A level shelf inside an underwater vehicle's stern, one on each side of the keel; two a year.

- Datum: the corner where keel face and bulkhead meet, at the shelf's top face. u runs outward, v aft.
- Welded to the keel along u = 0, up to v = 1,100, and to the bulkhead along v = 0, up to u = 197.
- On top, all with M8 screws from above: a pump or switch box, screws at u = 397.5 ±75, v = 120 ±70; a thruster stand at u = 232.5 and 322.5, v = 448 and 652; a thruster clamp at u = 402.5 ±63, v = 990 ±25.
- At v = 1,100 a propeller guard takes two M6 screws, at u = 367.5 and 437.5, 7.5 mm below the top face.
- A float hangs below on M12 bolts at u = 222, v = 280 and 820.
- Load in a hard lift: 2.4 kN in all, centred 312 mm out.
- Side frame at u = 657. Sea water.

Everything here sits on one plane, so the shelf is a flat plate: 6061-T6, laser-cut, then drilled and tapped. At 15 mm it gives M8 screws nearly two diameters of thread without nuts, which nobody could reach once the float hangs below. It also leaves room for M6 threads, 20 mm deep, in the rear edge for the guard.

The plate reaches 512 mm out, past the farthest screw, and stays well clear of the side frame. Seven 150 mm holes lighten it. Five lie in a row 117 mm from the keel and leave 350 mm of metal there. The moment is 2.4 kN x 195 mm = 468 N m over a modulus of 350 x 15² / 6 = 13,125 mm³, so 36 MPa. At the keel weld it is about 18 MPa.

All tapped holes in the face go right through, and the edge threads lie at mid-thickness. The same plate therefore serves the other side turned over.

The weld beads need room. The keel's own weld to the bulkhead runs up through the datum corner, where a square plate couldn't seat: that corner is cut off, 20 mm at 45 degrees. The float's top lies against the shelf only 2 mm from the keel, and with a square edge would foul the bead under the shelf. Its designer is asked for a 10 mm chamfer on the top edge along the keel, which makes room for a bead with legs of up to 12 mm.

The model, in build123d:

```python
"""Thruster shelf, port side. x = u + 7.5 and y = v + 1650; z runs up from the underside, so the brief's datum lies at (7.5, 1650, 15)."""

import math
from build123d import *

BEAM_W = 80
TOP_BEAMS = (540, 1057, 1600, 2200, 2800)
PLATE = 15  # thickness of shelf and keel
BULKHEAD_Y = TOP_BEAMS[2] + BEAM_W / 2
BULKHEAD_T = 10
TOWER_Y, TOWER_END = BULKHEAD_Y + BULKHEAD_T, 2750
SHELF_OUT = 520
CORNER_CUT = 20  # clears the keel's weld to the bulkhead
TOWER_FLOAT_AT = (2200, 1045)
BELLY_FLOAT, BELLY_FLOAT_Y, BELLY_FLOAT_BOLT = (570, 1080, 270), 2200, (-65, 270)
BELLY_FLOAT_X = PLATE / 2 + 2 + BELLY_FLOAT[0] / 2
UNIT_AT, UNIT_SCREWS = (405, 1770), [(x, y) for x in (-75, 75) for y in (-70, 70)]  # pump and contactor box
CLAMP_SCREWS = [(x, y) for x in (-63, 63) for y in (-25, 25)]
AHEAD_AT = (410, 2640)
FOOT_SCREWS = [(x, y) for x in (240, 330) for y in (-102, 102)]
GUARD_SCREW = 35
CLEAR = {3: 3.4, 4: 4.5, 5: 5.5, 6: 6.6, 8: 9, 10: 11, 12: 13.5, 16: 17.5}
Y = Vector(0, 1, 0)
Z = Vector(0, 0, 1)
BASE, CUT = (Align.CENTER, Align.CENTER, Align.MIN), Mode.SUBTRACT


def at(origin, z=Z, x=None):
    return Location(Plane(origin, x_dir=x, z_dir=z))


def outline(corners, plane=Plane.XY):
    """A sketch through corners (u, v), or (u, v, radius) where they are rounded."""
    points, ends = [Vector(*c[:2]) for c in corners], []
    for k, corner in enumerate(corners):
        here, r = points[k], corner[2] if len(corner) > 2 else 0
        back, on = (points[k - 1] - here).normalized(), (points[(k + 1) % len(points)] - here).normalized()
        half = math.radians(back.get_angle(on)) / 2
        reach = r / math.tan(half)
        ends.append((here + back * reach, here + (back + on).normalized() * (r / math.sin(half) - r), here + on * reach) if r else (here, None, here))
    with BuildSketch(plane) as sketch:
        with BuildLine():
            for k, (start, middle, end) in enumerate(ends):
                if (start - ends[k - 1][2]).length > 1e-6:
                    Line(ends[k - 1][2], start)
                if middle is not None:
                    ThreePointArc(start, middle, end)
        make_face()
    return sketch.sketch


def prism(corners, start, end, plane=Plane.XY, mode=Mode.ADD):
    extrude(outline(corners, plane.offset(start)), amount=end - start, dir=plane.z_dir, mode=mode)


def rods(d, length, points, way=Z, mode=Mode.ADD):
    with Locations(*[at(p, way) for p in points]):
        Cylinder(d / 2, length, align=BASE, mode=mode)


def holes(d, depth, points, way=Z):
    rods(d, depth, points, way, CUT)


def belly_float_bolts():
    return [(BELLY_FLOAT_X + BELLY_FLOAT_BOLT[0], BELLY_FLOAT_Y + s * BELLY_FLOAT_BOLT[1]) for s in (-1, 1)]


with BuildPart() as shelf:
    prism([(PLATE / 2, TOWER_Y + CORNER_CUT), (PLATE / 2 + CORNER_CUT, TOWER_Y), (SHELF_OUT, TOWER_Y, 30), (SHELF_OUT, TOWER_END, 20), (PLATE / 2, TOWER_END)], 0, PLATE)
    holes(150, PLATE, [(125, y) for y in range(1770, 2700, 215)])
    holes(150, PLATE, [(420, 1970), (410, 2345)])
    holes(8, PLATE, [(AHEAD_AT[0] + u, AHEAD_AT[1] + v) for u, v in CLAMP_SCREWS] + [(x, TOWER_FLOAT_AT[0] + y) for x, y in FOOT_SCREWS])
    holes(8, PLATE, [(UNIT_AT[0] + u, UNIT_AT[1] + v) for u, v in UNIT_SCREWS])
    holes(CLEAR[12], PLATE, belly_float_bolts())
    holes(6, 20, [(AHEAD_AT[0] + s * GUARD_SCREW, TOWER_END, PLATE / 2) for s in (-1, 1)], -Y)

result = shelf.part
```
